As a stacker's fork carriage rises, its height is measured by a thin wire, its sensors are fed by a cable, and switches mark the ends of travel. Two small arms on the back of the carriage plate serve all this, one on each side. One design must do for both.

- The wire's eye, or a cable 6 mm in diameter, goes vertically through the arm 115 mm behind the plate.
- At each end of travel an inductive switch, 12 mm in diameter, faces the arm's end from 132 mm behind the plate. It sees steel at up to 4 mm.
- A cross plate of the mast stands 144 mm behind the carriage plate.
- A roller cheek runs 58 mm to one side of the arm's middle.
- The load is a few newtons from the wire and the weight of a light energy chain.

The load is next to nothing, so the switch and the hole set the shape. The arm is a flat tongue, cut by laser from 10 mm S355 plate and welded to the carriage plate by its square end.

It reaches 130 mm back. That puts its end 2 mm from the switch, half the sensing distance, and 14 mm clear of the mast's cross plate. The end face is 10 mm thick and 40 mm wide; across the travel direction it more than covers the 12 mm switch.

A single 10 mm hole, 115 mm from the plate, passes the 6 mm cable on one side and takes the wire's eye on the other, so both arms are the same piece. At 40 mm wide the arm keeps 15 mm beside the hole and stays 38 mm from the cheek. The two free corners are rounded at 5 mm.

The end of the energy chain needs a hold of its own: the cable takes the 10 mm hole, and with that hole alone the chain would hang on the cable. Two drilled 4.5 mm holes, 95 mm from the plate and 12 mm to each side of the arm's middle, take M4 screws and a small angle that holds the chain's end under the arm. They lie 20 mm nearer the plate than the cable, which leaves room for the angle beside the chain. Both arms get them, so they stay the same piece.

The model, in CadQuery:

```python
"""Carriage arm. It carries the measuring wire or the energy chain, and trips a limit switch.

x = 0 lies 20 mm inside the carriage plate; lengths from the plate start at BACK_FACE.
"""

import cadquery as cq

PLATE = 10
HEEL_X = -25
BACK_T = 45
BACK_FACE = HEEL_X + BACK_T
ARM_W = 40
ARM_END = 150
WIRE_X = 135
CHAIN_SCREWS = [(115, -12), (115, 12)]  # M4, for the angle that holds the energy chain's end


arm = (
    cq.Workplane("XY", origin=(BACK_FACE, 0, 0))
    .box(ARM_END - BACK_FACE, ARM_W, PLATE, centered=(False, True, False))
    .edges("|Z and >X")
    .fillet(5)
    .faces(">Z")
    .workplane(origin=(0, 0, PLATE))
    .pushPoints([(WIRE_X, 0)])
    .hole(10)
    .faces(">Z")
    .workplane(origin=(0, 0, PLATE))
    .pushPoints(CHAIN_SCREWS)
    .hole(4.5)  # drilled
)

result = arm
```
